Two ferrite magnets in a motor's tube must be pushed apart, each against its own stop pin, with at least 30 N while their glue sets and ever after, although the gap between them varies by 0.45 mm each way. Taken from the motor's axis, the gap is 40° wide between radial edges that run from 27.6 to 33.95 mm, the tube's bore has a radius of 34 mm, and an M5 screw passes lengthwise through the middle of the gap at 30.5 mm. The magnets are 66 mm long, the motor's torque pushes each with up to 20 N, and 10,000 motors are built a year.

A screw stands in the middle of the gap, so no spring can run straight across; it has to arch over the screw. It is a bow of 0.3 mm spring steel, 30 mm wide, blanked from strip and formed in one go.

- **Ridge:** it lies against the tube, and its inner face clears the screw by about 0.6 mm.
- **Legs:** each is 9.5 mm long and falls away at 13° when free, and at about 22° in the nominal gap. Squeezing the feet together bends the bow at its ridge and legs, which gives the force sideways.
- **Feet:** each turns a further 88°, which makes its 1.5 mm end parallel to the magnet's radial edge once the bow is squeezed into the nominal gap, so that it bears flat on brittle ferrite and not on a corner.
- **Bends:** 1.5 mm inside radius, five times the thickness, suits hard strip.

The program draws the bow free, as the tool forms it. A spring made to the shape of the nominal gap, with its legs at 22°, would only touch the magnets and press with nothing, so the ridge is formed 18° flatter, 9° for each leg. The flatter bend takes up less strip, and each leg is 0.26 mm longer for it; without that, each foot would lose 0.26 of its 0.4 mm of squeeze.

Formed so, I estimate about 80 N at the nominal gap, four times the push of the motor's torque. That is to be tested at both ends of the gap's scatter.

The part in build123d (millimetres):

```python
"""Magnet spring. A bow that arches over a tie screw and pushes both magnets against their pins and the tube.
It is drawn free, as the tool forms it; when fitted, it is bent 18 degrees further."""

import math
from build123d import *

BARREL_D, TUBE_WALL = 78, 5
MAGNET_SEAT = BARREL_D / 2 - TUBE_WALL
MAGNET_ARC = 140
BOW_T = 0.3
BOW_W = 30
BOW_R = 1.5
BOW_SLOPE = 22  # of each leg when fitted
BOW_FREE = 18  # the ridge is this much flatter when free, which gives the force
BOW_FOOT = 1.5


def polar(radius, angle):
    return radius * math.cos(math.radians(angle)), radius * math.sin(math.radians(angle))


BOW_CENTRE = MAGNET_SEAT - 0.02 - BOW_T - BOW_R  # of the bend that lies against the tube
BOW_FOOT_ANGLE = 180 - MAGNET_ARC / 2 - BOW_SLOPE
BOW_LEG = (BOW_CENTRE * math.cos(math.radians(MAGNET_ARC / 2)) - BOW_R - BOW_T) / math.sin(math.radians(BOW_FOOT_ANGLE))

middle = BOW_R + BOW_T / 2
free_slope = BOW_SLOPE - BOW_FREE / 2
free_leg = BOW_LEG + middle * math.radians(BOW_FREE / 2)  # the flatter ridge leaves more of the strip to the legs
ridge_run, knee_run = (middle * math.tan(math.radians(angle)) for angle in (free_slope, BOW_FOOT_ANGLE / 2))
ridge = Vector(0, BOW_CENTRE + math.hypot(middle, ridge_run))
knee = ridge + polar(ridge_run + free_leg + knee_run, -free_slope)
toe = knee + polar(knee_run + BOW_FOOT, -free_slope - BOW_FOOT_ANGLE)
with BuildPart() as bow:
    with BuildSketch():
        with BuildLine():
            FilletPolyline((-toe.X, toe.Y), (-knee.X, knee.Y), ridge, knee, toe, radius=middle)
        trace(line_width=BOW_T)
    extrude(amount=BOW_W / 2, both=True)

result = bow.part
```
